In the gearbox of a worn lifting aid, three planet gears circle a sun on one carrier plate. Each turns on its own pin, which this brief covers. Datum: the carrier's face toward the gears.

1. Carrier: 6 mm thick, with a reamed hole of 4.97 mm. The far side must stay flush.
2. Gear bearing: 5 × 11 × 5 mm, its inner ring 6.9 mm over the outside, lying from 2.5 to 7.5 mm off the datum. A loose spacer fills the 2.5 mm. The pin must keep the bearing from coming off.
3. A thin cover disc is screwed to the three pins with M2 screws that reach 3.2 mm in. It must stay at least 0.8 mm clear of the gears, whose faces end level with the bearing.
4. Load: the carrier transmits 7.8 Nm at peak, on pins at 16.2 mm radius.
5. The gears run in grease. 600 pins are needed a year.

Peak load on one pin is 7.8 Nm / (3 × 16.2 mm) = 160 N. It acts at the bearing's middle, 5 mm from the carrier, so the pin bends with 0.8 Nm. At 5 mm diameter that is 65 MPa, which leaves 42CrMo4 a wide margin. The bearing's bore sets the diameter in any case.

The pin is turned complete from bar. It is pressed into the carrier with 0.03 mm of interference, and its 0.4 mm chamfer starts it in the hole. Nothing stands out on the far side.

A head of 6.6 mm diameter keeps the bearing on. It bears on the inner ring only, which measures 6.9 mm. Pressing the pin home clamps ring and spacer against the carrier.

The head is 1 mm thick, and this sets the cover disc's distance from the gears. The M2 thread enters through it, 4.5 mm deep. The drilled hole ends about 2.5 mm short of the carrier, so the most heavily bent section stays solid.

CAD program (CadQuery, mm):

```python
"""Planet pin, along Z. The datum, the carrier's face toward the gears, lies at z = 19.5; gears and head lie below it, toward z = 0."""

import cadquery as cq

PLANET_Z = (12, 18)
CARRIER_Z = (19.5, 25.5)
PIN_D = 5


def drilled(d, depth, tap, tap_depth):
    """A blind hole up from z = 0 with its drill point, and its thread at the major diameter."""
    return (
        cq.Workplane("XZ")
        .polyline([
            (0, 0),
            (tap / 2, 0),
            (tap / 2, tap_depth),
            (d / 2, tap_depth),
            (d / 2, depth),
            (0, depth + 0.3 * d),
        ])
        .close()
        .revolve(360, (0, 0, 0), (0, 1, 0))
    )


PIN_HEAD = PLANET_Z[0] - 1
PIN_TAP = (1.6, 5.5, 2, 4.5)

head = (
    cq.Workplane("XY", origin=(0, 0, PIN_HEAD))
    .circle(3.3)
    .extrude(PLANET_Z[0] - PIN_HEAD)
    .faces("<Z").edges().chamfer(0.2)
)
shank = (
    cq.Workplane("XY", origin=(0, 0, PLANET_Z[0]))
    .circle(PIN_D / 2)
    .extrude(CARRIER_Z[1] - PLANET_Z[0])
    .faces(">Z").edges().chamfer(0.4)
)
pin = head.union(shank).cut(drilled(*PIN_TAP).translate((0, 0, PIN_HEAD)))

result = pin
```
